- Pushes a live switch contact from an earthed spring and insulates between them: 12 kV, 75 kV impulse.
- Datum: upper end of the contact spring, z upward.
- Lower steel insert: a 40 mm flange from z 0 to 5, with a round anchor, 24 mm across, up to z 25.
- Upper steel insert: an anchor, also 24 mm across, from z 44 to 68, on a 19 mm neck; its threaded mouth is at z 72 and is live.
- The spring below is 40 mm across and earthed.
- Room: a bore 80 mm across between fixed sheds; the rod travels 9 mm.
- Load: 3.1 kN of push when closed, and a downward jerk at each opening.
- Dust and condensation possible. Quantity: 4500 a year.

The two inserts must be held in one solid insulator, so epoxy is cast round them by pressure gelation. Their anchors leave 19 mm of resin between them: 75 kV / 19 mm = 3.9 kV/mm on average. The 38 mm trunk carries 3.1 kN at 2.7 MPa.

The surface path matters more in damp air. Four sheds, 66 mm across and 16 mm apart, lengthen it. Below them a bell hangs 34 mm over the spring, which hides the earthed steel from the live end. From the upper insert to the bell's rim the surface measures about 200 mm.

The sheds keep 7 mm from the bore. Inside, the bell widens from 44 to 46 mm, which clears the spring by 2 mm or more and lets the mould's core draw downward. The sheds taper from 6 mm at the root to 3 mm at the rim, so that the mould halves release them.

The model, in CadQuery:

```python
"""Insulating rod. Ribbed epoxy; its bell hangs over the contact spring. The lower insert's flange stands on z = 0."""

from math import sin, tan
import cadquery as cq

RAIL_Z = 3  # names in _Z are heights in the whole switch; the rod uses only their differences
LOWER_ARM_Z = RAIL_Z + 280
LINK_PAD_Z = LOWER_ARM_Z - 8
FLEX_RISE = 13
STEM_FOOT_Z = LINK_PAD_Z + FLEX_RISE
SPRING_SEAT_Z, CONTACT_SPRING_L = 122, 62
CORE_Z = SPRING_SEAT_Z + CONTACT_SPRING_L
CORE_FLANGE, KNOB_R, KNOB_NECK_R, KNOB_L = 5, 12, 8, 20
SOCKET_Z = STEM_FOOT_Z - 32
SOCKET_LAND = 4
SOCKET_NECK_R = 9.5
SOCKET_L = 24
ROD_TOP_Z = SOCKET_Z - SOCKET_LAND
SEAT_R = 20


def section(points):
    """Half the section of a round piece about z: corners (radius, z), or (radius, z, fillet) where they are round.
    The first corner is sharp."""
    sketch = cq.Workplane("XZ").moveTo(*points[0])
    for before, here, after in zip(points, points[1:], points[2:] + points[:1]):
        if len(here) == 2:
            sketch = sketch.lineTo(*here)
            continue
        p, r = cq.Vector(*here[:2]), here[2]
        a = (cq.Vector(*before[:2]) - p).normalized()
        b = (cq.Vector(*after[:2]) - p).normalized()
        half = a.getAngle(b) / 2
        start = p + a * (r / tan(half))
        middle = p + (a + b).normalized() * (r / sin(half) - r)
        end = p + b * (r / tan(half))
        sketch = sketch.lineTo(start.x, start.y).threePointArc((middle.x, middle.y), (end.x, end.y))
    return sketch.close()


def knob_section(z, way, neck=KNOB_NECK_R, length=KNOB_L):
    """The round, knurled anchor of a steel insert, reaching from z into the rod's epoxy."""
    return [(neck, z), (neck, z + way * length / 4), (KNOB_R, z + way * length / 2), (KNOB_R, z + way * length, length / 4), (0, z + way * length)]


top, bell, trunk, rim = ROD_TOP_Z - CORE_Z, -34, 19, 33
sheds = [p for z in range(12, 61, 16) for p in ((trunk, z - 3, 2), (rim, z - 1.5, 1.5), (rim, z + 1.5, 1.5), (trunk, z + 3, 2))][1:]
result = section(
    knob_section(CORE_FLANGE, 1)[::-1]
    + [(SEAT_R, CORE_FLANGE, 2), (SEAT_R, 0), (SEAT_R + 2, 0, 1), (SEAT_R + 3, bell, 2), (SEAT_R + 8, bell, 2), (SEAT_R + 8, 10, 1.5)]
    + sheds
    + [(trunk, top, 3)]
    + knob_section(top, -1, SOCKET_NECK_R, SOCKET_L)
).revolve(360, (0, 0), (0, 1))
```
